A buoy's hatch lid turns on two lugs on its round steel coaming, and this is the plain one of the pair. Taking the hinge axis as datum, the coaming's wall is 45 mm away, and the closed lid's skirt hangs down to 8 mm below the axis in between. The lug takes an M10 threaded hinge pin with its lock nut, and a 12 mm stop bar 18 mm toward the hatch and 36 mm below the axis. Its partner also holds an M20 plunger 12.5 mm outboard and 38 mm below, and both should share one outline. The open lid can load the hinge with 130 N m. It lives in salt spray; 20 a year.

The skirt is in the way of a straight bracket, so the lug reaches the coaming underneath it. Its upper edge runs 14 mm below the hinge axis, which leaves 6 mm under the skirt, and its foot meets the wall over a height of 46 mm. The foot is cut square, while the round wall falls away from it 100 mm off the hatch's centreline: it touches at the face nearer that line and stands 4.3 mm off at the other. That wedge is filled with weld before the fillet is laid over it, so that the foot's whole thickness carries.

If this lug took the whole 130 N m, its 10 mm thick foot would see 130,000 / (10 × 46² / 6) = 37 MPa, low for welded S235.

Round the pin is a boss of 22 mm radius with a 10.2 mm hole, so the pin's shoulder can be drawn tight against the face. The stop bar passes through a 12.2 mm hole and is welded in. The rounded lobe of 17 mm radius below the pin has no work to do here; it is where the partner's plunger sits, and keeping it means one laser profile for both. The pin's hole is drilled after cutting.

CAD program (CadQuery, mm):

```python
"""Hinge lug. Drawn about the hinge pin; its foot passes under the lid's skirt."""

import math
import cadquery as cq


def sin(angle):
    return math.sin(math.radians(angle))


def cos(angle):
    return math.cos(math.radians(angle))


def polar(r, azimuth, centre=(0, 0)):
    return centre[0] + r * cos(azimuth), centre[1] + r * sin(azimuth)


touch = 0.1  # where one piece is clamped on another and fillet-welded
coaming_r = 258
hinge_x = -285
hinge_y = 100
hinge_t = 10
hinge_lug_r = 22
lid_opening = 130
stop_bar_d = 12
stop_bar_at = (18, -36)
heel_w = 16
plunger_pin_d = 12
plunger_along = 36
plunger_play = 2.5
plunger_boss_r = 17
heel_angle = math.degrees(math.atan2(*stop_bar_at[::-1]) - math.asin((heel_w + stop_bar_d) / 2 / math.hypot(*stop_bar_at))) - lid_opening
plunger_across = -(heel_w + plunger_pin_d) / 2 - plunger_play
plunger_at = polar(plunger_across, heel_angle + lid_opening + 90, polar(plunger_along, heel_angle + lid_opening))


def tangent_point(p, centre, r, sense):
    """Where a flank from p runs tangent to the circle."""
    x, y = p[0] - centre[0], p[1] - centre[1]
    angle = math.degrees(math.atan2(y, x) + sense * math.acos(r / math.hypot(x, y)))
    return polar(r, angle, centre)


foot = -hinge_x - math.sqrt(coaming_r**2 - (hinge_y - hinge_t / 2) ** 2) - touch
crown_end = polar(hinge_lug_r, 170)

result = (
    cq.Workplane("XY")
    .moveTo(foot, -60)
    .lineTo(foot, -14)
    .lineTo(math.sqrt(hinge_lug_r**2 - 14**2), -14)
    .threePointArc((0, hinge_lug_r), crown_end)
    .lineTo(*tangent_point(crown_end, plunger_at, plunger_boss_r, 1))
    .threePointArc(
        polar(plunger_boss_r, 225, plunger_at),
        tangent_point((foot, -60), plunger_at, plunger_boss_r, -1),
    )
    .close()
    .extrude(hinge_t)
    .faces(">Z")
    .workplane(origin=(0, 0, 0))
    .hole(10.2)
    .faces(">Z")
    .workplane(origin=(0, 0, 0))
    .pushPoints([stop_bar_at])
    .hole(stop_bar_d + 2 * touch)
)
```
